The lower rail of a small claw machine guides a two-roller carriage, and three M3 screws at 60 mm pitch hold it from below. From the centre of its mounting face, the rollers' axes run 13.05 mm up and 41.2 mm apart. Each roller is a double cone, 6 mm in radius at the middle, opening at 28° to 12.3 mm rims 12.4 mm either side. On the leading roller, the far side from 7.6 mm outward is a separate wheel, 0.4 mm larger in radius, which turns backwards and must clear the rail by 0.5 mm. The carriage presses with about 3 N and needs 70 mm between stops that catch the far rims at 93 mm/s. Its sensor, 5.4 mm to the near side and 17.3 mm ahead of the leading axis, must pass a 4 × 2 mm magnet 2.5 mm before each stop. Five a year, indoors, at most 170 mm long.

The rollers dictate a ridge with 28° flanks. I make it 25 mm wide overall, like the rollers, and 7.05 mm high, so the ridge meets the 6 mm waist. It is printed in PETG on its wide face, in fine layers for smooth flanks.

The backward-turning wheel needs its own clearance. From 6.7 mm off the ridge, the far flank drops by 1.2 mm. Less the wheel's extra 0.4 mm, that leaves 0.8 mm of height, or 0.7 mm square to the flank.

Lugs 5.4 mm high stand on the far edge, with their inner faces 135 mm apart. The rims meet them 9.6 and 10.1 mm from the axes, so the travel is 135 − 41.2 − 19.7 = 74 mm. The rail is 152 mm long.

The magnets sit in 4.2 mm pockets, 2.1 mm deep, in the mounting face, 3.1 and 72.2 mm along from the centre. Three 4 mm holes take heat-set M3 inserts, since printed M3 threads would wear.

CAD program (OpenSCAD, mm):

```openscad
// Rail. The lower rail: the upper one's section, with end stops, a relief for the rim wheel and pockets for the end magnets.

$fn = 96;
eps = 0.01;

LEAD_IN = 0.3;
INSERT_D = 4;  // M3 heat-set inserts
INSERT_L = 4;
MAGNET_T = 2;
GLUE_GAP = 0.1;
RAIL_X = -71.4;
RAIL_Y = -13.7;
RAIL_L = 152;
RAIL_W = 25;
FLANK = 28;
RAIL_LAND = 0.4;  // blunt edges
RIM_LAND = 0.6;
SLOPE = tan(FLANK);
RAIL_H = RAIL_LAND + RAIL_W / 2 * SLOPE;
RAIL_PITCH = 60;  // fixings to the cabinet, where shims set the upper rail's play
RAIL_PLAY = 0.4;
STOP_INSET = 5.5;  // end stops on the lower rail's far flank
STOP_T = 3;
STOP_W = 6;
STOP_H = 5.4;
RIDGE_R = 6;
CONE_L = 12.3;
WAIST_GAP = 0.2;
DRIVE_Y = 8;
IDLER_Y = -33.2;
WAIST_R = RIDGE_R + WAIST_GAP / 2 * SLOPE;
RIM_R = WAIST_R + (CONE_L - RIM_LAND) * SLOPE;
END_PLAY = 0.2;
WHEEL_W = 4.8;  // the rim of the drive roller's far cone turns by itself: it reaches the upper rail, and the lower one is relieved for it
WHEEL_RELIEF = 1.2;
WHEEL_Z = CONE_L - WHEEL_W;
SHORT_CONE_L = WHEEL_Z - END_PLAY;

function stop_reach(r) = sqrt(pow(r, 2) - pow(RIDGE_R + RAIL_H - STOP_H, 2));

IDLER_STOP = stop_reach(RIM_R);
WHEEL_STOP = stop_reach(RIM_R + RAIL_PLAY);
STOP_Y = RAIL_L / 2 - STOP_INSET - STOP_T;
TRAVEL = [RAIL_Y - STOP_Y + IDLER_STOP - IDLER_Y, RAIL_Y + STOP_Y - WHEEL_STOP - DRIVE_Y];
END_SENSOR_AT = [-66, 25.3];  // the sensor passes over a magnet in the lower rail just before each stop
END_MAGNET_D = 4;
END_LEAD = 2.5;
END_MAGNETS = [
    for (i = [0, 1])
        [END_SENSOR_AT[0] - RAIL_X, END_SENSOR_AT[1] + TRAVEL[i] + (1 - 2 * i) * END_LEAD - RAIL_Y]
];

// A blind hole up from z = 0, with a 45 degree lead-in at its mouth.
module bore(d, depth, lead) {
    r = d / 2;
    rotate_extrude()
        polygon([[0, -eps], [r + lead + eps, -eps], [r, lead], [r, depth], [0, depth]]);
}

// Extrudes an XZ section to both sides of y = 0.
module along_y(length) {
    rotate([90, 0, 0])
        linear_extrude(height = length, center = true)
            children();
}

module upper_rail() {
    difference() {
        along_y(RAIL_L)
            polygon([
                [-RAIL_W / 2, 0], [RAIL_W / 2, 0], [RAIL_W / 2, RAIL_LAND],
                [0, RAIL_H], [-RAIL_W / 2, RAIL_LAND]
            ]);
        for (k = [-1, 0, 1])
            translate([0, k * RAIL_PITCH, 0])
                bore(INSERT_D, INSERT_L + 1, LEAD_IN);
    }
}

module wheel_relief() {
    step = SHORT_CONE_L - RIM_LAND;
    edge = RAIL_W / 2 - WHEEL_RELIEF / SLOPE;
    along_y(2 * STOP_Y)
        polygon([
            [-RAIL_W, -eps], [-edge, -eps], [-edge, RAIL_LAND],
            [-step, RAIL_H - step * SLOPE - WHEEL_RELIEF],
            [-step, RAIL_H], [-RAIL_W, RAIL_H]
        ]);
}

difference() {
    union() {
        difference() {
            upper_rail();
            wheel_relief();
        }
        for (side = [-1, 1])
            translate([-(RAIL_W - STOP_W) / 2, side * (STOP_Y + STOP_T / 2), STOP_H / 2])
                cube([STOP_W, STOP_T, STOP_H], center = true);
    }
    for (at = END_MAGNETS)
        translate(at)
            bore(END_MAGNET_D + 2 * GLUE_GAP, MAGNET_T + GLUE_GAP, LEAD_IN);
}
```
